- Holds the front two glasses of a 35 mm lens. Datum: the barrel's seat; distances run back from it.
- Barrel: 29 x 0.5 mm thread from 0.8 to 3 mm ahead of the seat, 26.5 mm bore behind it.
- Iris drive ring in that bore: 24.8 mm inside, front end at 1.0 mm, to be kept in with 0.1 mm of play. Its plate's front face is at 15.35 mm.
- Moving pins stand on the plate up to 14.75 mm, no nearer the axis than 7.3 mm. A drive dog reaches in to 12.4 mm radius between 1.3 and 2.9 mm.
- Middle glass: 10.96 mm across, flat rear land at 14.65 mm, 8.4 mm clear, 2 mm thick at the edge.
- Spacer and front glass: 13.96 mm across. The spacer stands on the middle glass, and its skirt reaches 0.3 mm back around that glass.
- Retaining ring: 18 x 0.5 mm thread, 2.6 mm long, rear face at 10.4 mm.
- Light enters over a 63 degree field.
- 1,500 a year.

All the glass loads from the front, so the bores step up towards it: an 8.8 mm lip, then 11, 14 and the 18 mm thread. Cutting both glass seats in one set-up, with the cell held in a threaded bush, keeps the two glasses on one axis. The step between the bores lies 0.2 mm below the spacer, which therefore rests on glass and not on metal.

Turned aluminium, black anodised, keeps it light and dark. Ahead of the retaining thread the bore opens as a funnel to 23 and then 27.6 mm, so that it doesn't cut off the corners of the picture.

The outside follows the moving iris parts. The nose tapers to 12.6 mm and passes the pins with about 0.4 mm to spare; the body then widens to 24.6 mm inside the drive ring, clear of the dog. A 26.46 mm pilot, 0.9 mm long, centres the cell and leaves the drive ring its 0.1 mm. Two notches in the front face take a spanner.

CAD program (OpenSCAD, mm):

```openscad
/* Front cell. z = 0 is the barrel's seat and z points to the front, so distances back from the seat are negative.
DOUBLET_SEAT, CELL_SEAT, PIVOT_SEAT, DRIVE_SEAT, MIDDLE_Z and SPACER_Z run forward from a shoulder of the barrel, 19.1 behind the seat. */

$fn = 96;

RELIEF = 0.8;
THREAD_EDGE = 0.35;
FIT = 0.04;  // play of a fit
CLEAR = 0.2;  // play where pieces only pass
EDGE = 0.2;  // edge break
SPANNER_W = 1.5;
SPANNER_DEEP = 0.6;
MOUNT_D = 48;
FRONT_D = 14;
MIDDLE_D = 11;  // glass 699301
MIDDLE_T = 1;
MIDDLE_R = [-37, 13.3];
MIDDLE_CLEAR = [9.6, 8.4];
SPACER_SKIRT = 0.3;
LIP_D = 8.8;
LIP_T = 0.5;
FRONT_THREAD = 18;
DOUBLET_SEAT = 2.1;
BLADE_ROOM_T = 0.45;
CELL_THREAD = 29;
CELL_SEAT = 19.1;
CELL_L = 2.8;
CELL_MOUTH = 27.6;
CELL_PILOT = 0.9;
CELL_CONE_D = 24.6;
CELL_D = 20;
CELL_NOSE_D = 12.6;
FRONT_BORE_Z = -10.9;
FUNNEL_Z = -7.4;
FUNNEL_D = 23;
DRIVE_D = 26.5;
DRIVE_PLATE_T = 0.7;

// Depth of a lens face at the diameter d.
function sag(radius, d) = radius * (1 - sqrt(1 - pow(d / 2 / radius, 2)));

PIVOT_SEAT = DOUBLET_SEAT + LIP_T;
DRIVE_SEAT = PIVOT_SEAT + BLADE_ROOM_T;
MIDDLE_EDGE = MIDDLE_T - sag(MIDDLE_R[0], MIDDLE_CLEAR[0]) + sag(MIDDLE_R[1], MIDDLE_CLEAR[1]);
MIDDLE_Z = DRIVE_SEAT + DRIVE_PLATE_T + CLEAR + LIP_T;
SPACER_Z = MIDDLE_Z + MIDDLE_EDGE;

// The point at a distance from one point on the way to another.
function toward(point, other, distance) = point + (other - point) / norm(other - point) * distance;

// Half section of a turned piece as [radius, z]. A corner is [diameter, z] or [diameter, z, chamfer];
// the outside runs from rear to front, then the bore runs back.
function section(corners) =
    let (points = [for (corner = corners) [corner[0] / 2, corner[1]]], n = len(points))
    [for (k = [0 : n - 1])
        each (len(corners[k]) > 2
            ? [for (other = [points[(k + n - 1) % n], points[(k + 1) % n]])
                  toward(points[k], other, corners[k][2])]
            : [points[k]])];

// Corners of the relief of an inside thread, going back to z.
function inner_relief(d, z) = [[d + CLEAR, z + RELIEF], [d + CLEAR, z]];

MIDDLE_SEAT = MIDDLE_Z - CELL_SEAT;
SPACER_STEP = SPACER_Z - SPACER_SKIRT - CLEAR - CELL_SEAT;
FRONT_CELL = section([
    [CELL_NOSE_D, MIDDLE_SEAT - LIP_T],
    [CELL_D, FRONT_BORE_Z - RELIEF],
    [CELL_D, FUNNEL_Z],
    [CELL_CONE_D, -CELL_PILOT],
    [DRIVE_D - FIT, -CELL_PILOT, EDGE],
    [DRIVE_D - FIT, 0],
    [CELL_THREAD, 0, THREAD_EDGE],
    [CELL_THREAD, CELL_L, THREAD_EDGE],
    [CELL_MOUTH, CELL_L],
    [FUNNEL_D, -CELL_PILOT],
    [FRONT_THREAD, FUNNEL_Z],
    [FRONT_THREAD, FRONT_BORE_Z + RELIEF],
    each inner_relief(FRONT_THREAD, FRONT_BORE_Z),
    [FRONT_D, FRONT_BORE_Z],
    [FRONT_D, SPACER_STEP],
    [MIDDLE_D, SPACER_STEP],
    [MIDDLE_D, MIDDLE_SEAT],
    [LIP_D, MIDDLE_SEAT],
    [LIP_D, MIDDLE_SEAT - LIP_T]
]);

module ring() {
    rotate_extrude() polygon(FRONT_CELL);
}

module spanner_slot() {
    translate([0, 0, CELL_L]) cube([MOUNT_D, SPANNER_W, 2 * SPANNER_DEEP], center = true);
}

difference() {
    ring();
    spanner_slot();
}
```
